The upper body of a toy robot spins endlessly on this post, which stands still in the pelvis and also tells the body where front is. Heights are from the waist seam, in mm: a split wall from −5.25 to −3 closes round it with a 10.1 square opening; the pelvis top has an 18.02 hole at −1.9 to −0.3; the chest turns on it with 18.2 bores at 0.6 to 2.2 and 11.65 to 13; a gear's 6 mm hub turns inside it from −7 to −3, with a 3 mm hexagon shaft going on up; and chest walls pass 15.3 either side of the axis. A round-nosed plunger in the chest, straight behind the axis when the body faces front, 4.6 wide, centred at height 4.6, presses with 1.8 N at 11.4 from the axis and 13 N when pushed back 3.2; the drive (0.04 N m running, 0.12 at most) must carry it round clockwise, seen from above, but not the other way, a child's twist must free it, and the head may be pulled up with 70 N. We need 100,000 a year.

Chest, gear hub and plunger all rub on this piece, so it is moulded in acetal and greased.

An 18 mm tube, open at the top for the shaft, reaches to 13.6 and guides both chest bores. Its floor and foot have a 6.2 bore for the gear's hub. Below, a 10 mm square neck keys it in the split wall, and a foot of 11 × 13.6 stops it pulling out. A plain square would also go in a quarter or half turn wrong, and the body would then stop facing sideways or backward. So the neck's front left corner is bevelled by 2 mm, and the wall's designer is asked to fill the same corner of the opening by 2 mm, which leaves 0.07 between the two. A post turned wrong then holds the wall's halves 1.8 apart; without that filling, the bevel stops nothing.

A flange 3 thick starts at 2.6, just above the lower chest deck, so it also holds the chest down when the head is pulled. Its edge is the cam. From a base radius of 11.4 it rises about 3. One side is a 38 degree ramp, estimated to let go at 0.21 N m, above what the drive can give. The other side falls over 120 degrees and asks about 0.04 N m. The crest is rounded by 0.8.

The neck is undercut between tube and foot, so this mould needs two slides.

The model, in FreeCAD:

```python
"""Waist spigot. The chest turns on its tube. Its flange is a cam with one lobe, whose steep ramp the detent meets when the chest faces front. -Y points to the robot's back."""

import math
import FreeCAD as App
import Part
from FreeCAD import Vector

WALL = 1.6
DRAFT = 0.7
LEAD_IN = 0.3
PLAY = 0.2  # of a moulded bearing, across
SPIGOT_D = 18
DECK_Z = 13  # top of the upper bearing deck
LOBE_Z, LOBE_T, LOBE_R, LOBE_RISE = 2.6, 3, 11.4, 3.2
STEEP_RAMP, GENTLE_RAMP = 38, 120  # the slope of the one, and the arc of the other
SPIGOT_NECK, SPIGOT_FOOT = 10, 13.6
NECK_BEVEL = 2  # on the neck's front left corner: the wall's opening must be filled there too, so that the post goes in one way only
NECK_Z = (-6.8, -5.4, -3)  # underside of the foot, of the neck and of the tube
DETENT = (4.6, 7.3, 4)  # width of the nose, length to the spring, height
JOURNAL = 6


def tan(degrees):
    return math.tan(math.radians(degrees))


def polar(radius, degrees, start=(0, 0)):
    return Vector(start[0] + radius * math.cos(math.radians(degrees)), start[1] + radius * math.sin(math.radians(degrees)), 0)


foot, neck, tube = NECK_Z
r, top, nose = SPIGOT_D / 2, DECK_Z + 0.6, DETENT[0] / 2
touch, way = polar(nose + 0.02, 90 - STEEP_RAMP, (0, -LOBE_R - nose)), polar(1, -STEEP_RAMP)
start, crest = [touch + way * (math.sqrt(touch.dot(way) ** 2 + radius ** 2 - touch.Length ** 2) - touch.dot(way)) for radius in (LOBE_R, LOBE_R + LOBE_RISE)]
angle = math.degrees(math.atan2(crest.y, crest.x))

# cam
end = polar(LOBE_R, angle + GENTLE_RAMP)
outline = Part.Wire([
    Part.LineSegment(start, crest).toShape(),
    Part.Arc(crest, polar(LOBE_R + LOBE_RISE / 2, angle + GENTLE_RAMP / 2), end).toShape(),
    Part.Arc(end, Vector(0, LOBE_R, 0), start).toShape(),
])
cam = Part.Face(outline).extrude(Vector(0, 0, LOBE_T))
cam = cam.makeFillet(0.8, [e for e in cam.Edges if e.CenterOfMass.distanceToPoint(crest + Vector(0, 0, LOBE_T / 2)) < 0.01])
cam.translate(Vector(0, 0, LOBE_Z))

# tube, as a profile (radius, height) revolved about Z
profile = [(0, tube), (r - 0.4, tube), (r - 0.07, tube + LEAD_IN), (r, LOBE_Z + 1), (r - 0.1, top - LEAD_IN), (r - 0.4, top), (0, top), (0, tube)]
barrel = Part.Face(Part.makePolygon([Vector(x, 0, z) for x, z in profile])).revolve(Vector(0, 0, 0), Vector(0, 0, 1), 360)

# neck
h = SPIGOT_NECK / 2
corners = [(-h, -h), (h, -h), (h, h), (-h + NECK_BEVEL, h), (-h, h - NECK_BEVEL), (-h, -h)]  # the bevel is at the front left
post = Part.Face(Part.makePolygon([Vector(x, y, neck - 0.5) for x, y in corners])).extrude(Vector(0, 0, tube - neck + 1))

# foot
width = SPIGOT_NECK + 1
plate = Part.makeBox(width, SPIGOT_FOOT, neck - foot, Vector(-width / 2, -SPIGOT_FOOT / 2, foot))
plate = plate.makeFillet(1, [e for e in plate.Edges if abs(e.Vertexes[0].Z - e.Vertexes[1].Z) > 1])

spigot = barrel.multiFuse([cam, post, plate]).removeSplitter()

# hollow of the tube, which widens toward its top
length, inner = top + 1 - (tube + WALL), (SPIGOT_D - 3.6) / 2
hollow = Part.makeCone(inner, inner + length * tan(DRAFT), length, Vector(0, 0, tube + WALL))

# journal's hole, with a lead-in at its mouth
bore = (JOURNAL + PLAY) / 2
hole = Part.makeCylinder(bore, -foot, Vector(0, 0, foot))
lead = Part.makeCone(bore + LEAD_IN + 0.2, bore, LEAD_IN + 0.2, Vector(0, 0, foot - 0.2))

result = spigot.cut(hollow).cut(hole).cut(lead).removeSplitter()
Part.show(result)
```
